A small pawl in a vacuum's dust bin is knocked 75 degrees one way and 53 degrees the other, and needs a spring that brings it back to the middle from both sides. The pawl turns on a 5 mm boss, which leaves a round chamber 8 mm across and 3.8 mm deep; on the fixed side there is a 1.1 mm gap between two posts, 10 to 11 mm from the pivot, and on the pawl an eyelet of 1.3 mm, parallel to the pivot and 5.7 mm from it. It works in dust and rinsing water through 5,000 emptyings, and 100,000 are needed yearly.

One torsion coil can centre the pawl if both its ends are held both ways. So a straight 12 mm leg lies between the posts, and the other end turns up into a tang that sits in the eyelet. The pawl can then be threaded on from above.

I use 0.7 mm stainless 301 wire, wound left-handed so that the larger swing tightens the coil. It has 3.4 turns at a mean diameter of 6.6 mm. The inside is 5.9 mm at rest and about 5.5 mm after 75 degrees, still clear of the boss. Turned back 53 degrees, the outside grows from 7.3 to about 7.6 mm and stays inside the chamber.

The full swing takes about 40 N·mm, which bends the wire to 32 × 40 / (π × 0.7³) = 1,190 MPa. That is high but usual for hard spring wire, and its life needs a test.

The model, in FreeCAD:

```python
"""Pawl spring, drawn upside down: the pivot's axis is Z, and the tang points to -Z."""

import math

import FreeCAD as App
import Part
from FreeCAD import Vector

PAWL_SPRING = dict(wire=0.7, radius=3.3, pitch=-0.75, wound=3 * 360 + 142, legs=(12, 3.7), tang=4)
TANG_R = 1  # bend of the pawl spring's tang


def torsion_path(radius, pitch, wound, legs, tang=0):
    """A coil about Z, left-handed if its pitch is negative, between two straight legs; the last may end in an axial tang."""
    axis = Vector(0, 0, math.copysign(1, pitch))
    coil = Part.makeHelix(abs(pitch), abs(pitch) * wound / 360, radius)
    if pitch < 0:
        coil = coil.mirror(Vector(0, 0, 0), Vector(0, 0, 1))

    angle = math.radians(wound)
    start = Vector(radius, 0, 0)
    end = Vector(radius * math.cos(angle), radius * math.sin(angle), pitch * wound / 360)
    heading = Vector(-math.sin(angle), math.cos(angle), 0)
    leg_end = end + heading * legs[1]

    edges = [
        Part.makeLine(Vector(radius, -legs[0], 0), start),
        *coil.Edges,
        Part.makeLine(end, leg_end),
    ]
    if tang:
        half = math.sqrt(0.5)
        bend_mid = leg_end + heading * (TANG_R * half) + axis * (TANG_R * (1 - half))
        bend_end = leg_end + heading * TANG_R + axis * TANG_R
        edges += [
            Part.Arc(leg_end, bend_mid, bend_end).toShape(),
            Part.makeLine(bend_end, bend_end + axis * tang),
        ]
    return Part.Wire(edges)


def torsion_spring(wire, **coil):
    path = torsion_path(**coil)
    origin = Vector(coil["radius"], -coil["legs"][0], 0)
    profile = Part.Wire(Part.makeCircle(wire / 2, origin, Vector(0, 1, 0)))
    return path.makePipeShell([profile], True, False)


result = torsion_spring(**PAWL_SPRING)
Part.show(result)
```
